The turning sensor head of a small classroom robot stands on a 9 g servo, and this part holds that servo above the robot's deck. Taking the servo body's centre as datum, x to the right and y forward, four posts with M3 threads end at x = ±13, y = ±9; the 22.8 × 12.2 mm body lies lengthwise in y and is dropped in from above until its ears rest, with M2 screws at y = ±13.9, while its three-wire lead, about 3.5 mm wide, sticks out of the front end. The deck ends 20.5 mm ahead and a circuit board begins 20 mm behind. The servo can stall at 0.15 N·m, and a knock on the head can push with 7 N, 35 mm above the ears. It is used indoors, 1,000 a year.

All the fixings lie in one plane, so this is a flat plate, laser cut from 2 mm acrylic. It measures 33 × 35 mm, which fits between the deck's edge and the circuit board.

The window is 23.3 × 12.8 mm, 0.25 to 0.3 mm clear of the body on each side. At its front a notch 5 mm wide and 1.3 mm deep lets the lead pass as the servo drops in; without it the lead would catch on the edge.

The ear screws sit in 2.3 mm slots that open into the window. Each slot leaves a bridge 2.45 mm wide to the plate's edge, the weakest place. A 7 N knock gives 7 × 35 / 27.8 = 8.8 N at an ear screw. Taken as a free beam over the 26 mm between posts, the bridge sees 57 N·mm, or about 35 MPa, roughly half of what acrylic bears. The ears stiffen it further, but a knock should be tested. A stall puts only 5.4 N on each ear screw.

The model, in build123d:

```python
"""Servo plate."""

from build123d import *

M3_CLEAR = 3.3
M2_CUT = 2.3
ACRYLIC = 2
SERVO_POSTS = [(x, y) for x in (-13, 13) for y in (-9, 9)]
SERVO_HOLES = 27.8
SERVO_WINDOW, LEAD_NOTCH, SERVO_PLATE, SERVO_PLATE_R = (12.8, 23.3), (5, 1.3), (33, 35), 3


def servo_plate_outline():
    with BuildSketch() as outline:
        RectangleRounded(*SERVO_PLATE, SERVO_PLATE_R)
        Rectangle(*SERVO_WINDOW, mode=Mode.SUBTRACT)
        with Locations(SERVO_POSTS):
            Circle(M3_CLEAR / 2, mode=Mode.SUBTRACT)
        SlotCenterToCenter(SERVO_HOLES, M2_CUT, rotation=90, mode=Mode.SUBTRACT)
        with Locations((0, SERVO_WINDOW[1] / 2)):  # the servo's lead passes here as it drops in
            Rectangle(LEAD_NOTCH[0], 2 * LEAD_NOTCH[1], mode=Mode.SUBTRACT)
    return outline.sketch


outline = servo_plate_outline()
thickness = ACRYLIC

with BuildPart() as piece:
    extrude(outline, thickness, dir=(0, 0, 1))

result = piece.part
```
